- Part of the rotor of a brushless motor: it holds the magnets and closes their magnetic circuit.
- Datum: the downward shoulder of an aluminium bell, heights measured down from it, mm.
- The bell's spigot is 31.88 mm in diameter and 2 mm long; the shoulder runs out to 34 mm diameter.
- Fourteen magnets, 0.72 g each, are bonded inside from 2 to 13 mm. Their outer faces lie on a 31.76 mm circle.
- The motor's leads pass underneath at 14.9 mm.
- Speed: up to 18,700 rpm. The ring must run true without a separate fixing.
- 8,000 a year; must not rust in dry outdoor use.

Only a magnetic metal closes the circuit, so this is mild steel, turned and bored from tube. Cutting the bore in one chucking keeps magnets and spigot on the same axis. Blackening by itself hardly stops rust; oil or wax over it does, put on after the magnets are bonded, as the glue needs a clean bore.

The bore is 31.8 mm. That leaves 0.02 mm of glue behind each magnet and makes a 0.08 mm press fit on the spigot, so friction holds the ring. A 0.3 mm chamfer at the top starts it.

Outside, it is flush with the bell at 34 mm, which leaves a 1.1 mm wall. At full speed each magnet pulls outward with about 41 N; with the ring's own pull that makes about 14 MPa. The press fit strains it far more: 0.08 / 31.8 is 0.25%, shared with the spigot, which can bring the steel to yield at the rim, so the grip has to be tested. Magnetically the wall is thin, and the motor's torque per ampere should be measured. At 13.5 mm long, the ring covers the magnets by 0.5 mm and clears the leads by over 1 mm.

The part in CadQuery (millimetres):

```python
"""Flux ring. Here z points up, and the bell's shoulder is at z = 18.5."""

import cadquery as cq

LEAD_IN = 0.3
BELL_D, RING_Z, RING_TOP = 34, 5, 18.5
RING_BORE = 31.8

bore, outside = RING_BORE / 2, BELL_D / 2
ring = (
    cq.Workplane("XZ")
    .polyline([(bore, RING_Z), (outside, RING_Z), (outside, RING_TOP), (bore + LEAD_IN, RING_TOP), (bore, RING_TOP - LEAD_IN)])
    .close()
    .revolve(360, (0, 0, 0), (0, 1, 0))
)

result = ring
```
